Please design one half of a toy robot's forearm shell. The other half meets it on the arm's mid plane. Measure from the elbow axis toward the fist, and outward from the mid plane.

- Elbow servo: its output disc, 13 mm across, faces out at 14 mm, with M2 threads 4 mm before and behind the axis. It stalls at 0.4 N m, shared by both halves.
- Upper arm: ends 8.8 mm past the elbow axis and reaches 21 mm to the outer side, 9 mm to the inner and 12.65 mm out from the mid plane. The elbow bends 25° outward and 115° inward.
- Wrist servo: 24 x 12 mm, 22 mm high, axis at 41 mm and parallel to the elbow's, tail 18 mm toward the elbow. Its 13 mm disc turns and also faces out at 14 mm. A lead enters its outer side at 26.5 mm.
- Fist: turns 90° each way and starts 11.8 mm past the wrist axis.

Indoor use, 40,000 a year.

The shell has to hold one servo, hang on another and clear both neighbours. I mould it in ABS with 1.6 mm walls.

An ear 16 mm wide lies on the elbow disc. Half the stall torque over screws 8 mm apart is 0.2 N m / 8 mm = 25 N each, which is light. The body starts 14.5 mm from the elbow: bent 25° outward, its corner is still 9.5 mm past the axis, clear of the upper arm's 8.8. Bent 115° inward, its other corner is 9.5 mm to the inner side, clear of the upper arm's 9. At the wrist, 4 mm corners keep it within 10.5 mm of the axis, inside the fist's 11.8.

It is 15.6 mm deep at the elbow and drops to 12.65 over the wrist servo, so the disc stands proud through a 13.5 mm hole. A low frame and a rib behind the tail locate the servo, which is trapped when the halves close. A notch lets its lead in. One boss, 18.2 mm from the elbow, takes a thread-forming screw from the other half. A hole 7 mm deep would do for the screw, but the rest of the boss would be solid, 4.9 mm thick on a 1.6 mm wall, which would leave a sink mark on the outer face. So the hole goes 14 mm deep, level with the wall's inner face, and only the wall's own 1.6 mm lies under it. The ring round the hole is still up to 1.8 mm thick, so a faint mark can remain. The pin that cores the hole is slender, 1.4 mm at its tip, so it is an insert that can be replaced.

The part in build123d (millimetres):

```python
"""Forearm front. y runs toward the fist, with the elbow axis at y = 112; the mid plane is z = 0 and the shell lies below it; +x is the outer side."""

from math import radians, tan
from build123d import *

Z = Vector(0, 0, 1)
WALL = 1.6  # shells
DRAFT = 1  # degrees
M2_CLEAR = 2.3
PILOT = 1.6
ELBOW_Y = 112
WRIST_Y = 153
FIST_END = 180
HORN_PCD = 13
MICRO_NOSE, MICRO_TAIL, MICRO_W, MICRO_H, MICRO_FACE, MICRO_DISC, MICRO_PCD = 6, 18, 12, 22, 14, 13, 8
MICRO_SOCKET_X = 14.5
SHELL_DRAFT = 0.6


def about(half):
    """The whole of an outline that is symmetric about its second axis."""
    return [*half, *((-u, v, *radius) for u, v, *radius in reversed(half) if u)]


def outline(points, radius=0, inset=0):
    """A polygon as a sketch, drawn in by inset and with rounded corners; a point's third value is its own radius."""
    area = sum(a[0] * b[1] - a[1] * b[0] for a, b in zip(points, [*points[1:], points[0]]))
    with BuildSketch() as sketch:
        Polygon(*[point[:2] for point in (points if area > 0 else points[::-1])], align=None)
        for u, v, own in (point for point in points if len(point) == 3):
            fillet(sketch.vertices().sort_by_distance((u, v, 0))[0], own)
        if inset:
            offset(amount=-inset, kind=Kind.INTERSECTION)
        if radius:
            fillet(sketch.vertices(), radius)
    return sketch.sketch


def rectangle(u0, u1, v0, v1):
    return [(u0, v0), (u1, v0), (u1, v1), (u0, v1)]


def prism(sketch, start, end, plane=Plane.XY, draft=0):
    """A sketch or outline extruded between two heights over a plane; with draft it narrows toward the end."""
    face = (plane.offset(start) * (outline(sketch) if isinstance(sketch, list) else sketch)).face()
    way = plane.z_dir * (end - start)
    if not draft:
        return Solid.extrude(face, way)
    solid = Solid.extrude(face, way)
    sides = [side for side in solid.faces() if abs(side.normal_at().dot(plane.z_dir)) < 0.5]
    return solid.draft(sides, Plane(plane.offset(start).origin, z_dir=way), draft)


def side_view(sketch, x0, x1, draft=0):
    """An outline in (y, z), extruded along x."""
    return prism(sketch, x0, x1, Plane.YZ, draft)


def block(x0, x1, y0, y1, z0, z1):
    return Solid.make_box(x1 - x0, y1 - y0, z1 - z0, Plane((x0, y0, z0)))


def post(at, way, d, length, draft=0):
    """A round boss, pin or hole of diameter d at its root; with draft it narrows along its way."""
    root = Plane(at, z_dir=way)
    if draft:
        return Solid.make_cone(d / 2, d / 2 - length * tan(radians(draft)), length, root)
    return Solid.make_cylinder(d / 2, length, root)


def cut(*tools):
    add(list(tools), mode=Mode.SUBTRACT)


def bore(at, way, length, diameter=M2_CLEAR):
    """A long cored hole, tapered for its pin; diameter is its narrow end."""
    return post(at, way, diameter + 2 * length * tan(radians(SHELL_DRAFT)), length, SHELL_DRAFT)


def pilot(at, way, depth):
    """A cored hole for a thread-forming screw."""
    return post(at, way, PILOT + 0.05, depth, SHELL_DRAFT)


def head_pocket(seat_at, way, length):
    """The room for a screw's head and driver, from its seat outward along way, with the clearance hole under it."""
    return bore(Vector(seat_at) + way * length, -way, length, 4.4) + post(seat_at, -way, M2_CLEAR, 3)


def pillar(tip, way, length, diameter=4.4):
    """A screw boss with the given diameter at its tip, which grows from there along way to the wall."""
    return bore(Vector(tip) + way * length, -way, length, diameter)


def horn_holes(pcd=HORN_PCD):
    return [(pcd / 2, 0), (-pcd / 2, 0)]


ARM_FLOOR = MICRO_H / 2 + 0.05
FOREARM_SCREW = (0, ELBOW_Y + 18.2)


def nest(plan, way, floor):
    """A low frame round a servo's case."""
    return prism(outline(plan, inset=-1.6), floor, way * (ARM_FLOOR - 2.8), draft=DRAFT) - prism(outline(plan, inset=-0.2), 0, floor, draft=0.7)


def disc_way(y, way):
    return post((0, y, 0), Z * way, MICRO_DISC + 0.8, 16, SHELL_DRAFT)


EAR = 8
FOREARM_HALF = 8.6
FOREARM_START = ELBOW_Y + 14.5


def forearm_body(wall, way):
    """High at the elbow, where its ear lies on the disc, and low at the wrist."""
    high, low, step = MICRO_FACE + WALL - wall, ARM_FLOOR + WALL - wall, WRIST_Y - 13 - wall / 2
    plan = outline(about([(FOREARM_HALF - wall, FOREARM_START + wall), (FOREARM_HALF - wall, WRIST_Y + 8.6 - wall, 4 - wall)]))
    profile = [(ELBOW_Y, -way), (ELBOW_Y, way * high), (step - 5, way * high), (step, way * low), (FIST_END, way * low), (FIST_END, -way)]
    return prism(plan, -way * 0.1 * bool(wall), way * 16, draft=SHELL_DRAFT) & side_view(profile, -12, 12)


def forearm_notch(way):
    """Over the wrist servo's socket."""
    y = WRIST_Y - MICRO_SOCKET_X
    return side_view([(y - 2.3, -way), (y - 2.1, 3.5 * way), (y + 2.1, 3.5 * way), (y + 2.3, -way)], FOREARM_HALF - 2.2, FOREARM_HALF + 1)


def forearm_half(way):
    wrist = rectangle(-MICRO_W / 2, MICRO_W / 2, WRIST_Y - MICRO_TAIL, WRIST_Y + MICRO_NOSE)
    with BuildPart() as half:
        add(forearm_body(0, way))
        cut(forearm_body(WALL, way))
        add(prism(about([(EAR, FOREARM_START + 1), (EAR, ELBOW_Y - EAR, EAR - 0.5)]), way * MICRO_FACE, way * (MICRO_FACE + WALL)))
        add(side_view([(FOREARM_START, 0), (FOREARM_START - 0.2, way * MICRO_FACE), (FOREARM_START + 1, way * MICRO_FACE), (FOREARM_START + 1, 0)], -EAR, EAR))
        add(nest(wrist, way, way * 15) & forearm_body(0.4, way) & block(-9, 9, WRIST_Y - 12, 170, -20, 20))
        add(prism(rectangle(-0.7, 0.7, FOREARM_SCREW[1], WRIST_Y - MICRO_TAIL), way * (MICRO_FACE + 0.5), 0, draft=SHELL_DRAFT))  # stops the servo's tail
        cut(disc_way(WRIST_Y, way), forearm_notch(way))
        cut(*[post((y, ELBOW_Y + x, way * 13), Z * way, M2_CLEAR, 4) for x, y in horn_holes(MICRO_PCD)])
    return half.part


half = forearm_half(-1)
at = FOREARM_SCREW
way = -1
height = MICRO_FACE + 0.5

with BuildPart() as shell:
    add([half, pillar((*at, 0), Z * way, height, 6.6 if way > 0 else 4.6)])
    cut(head_pocket((*at, 2), Z, height + 1) if way > 0 else pilot((*at, 0), -Z, MICRO_FACE))  # cored down to the wall's inner face, against a sink mark

result = shell.part
```
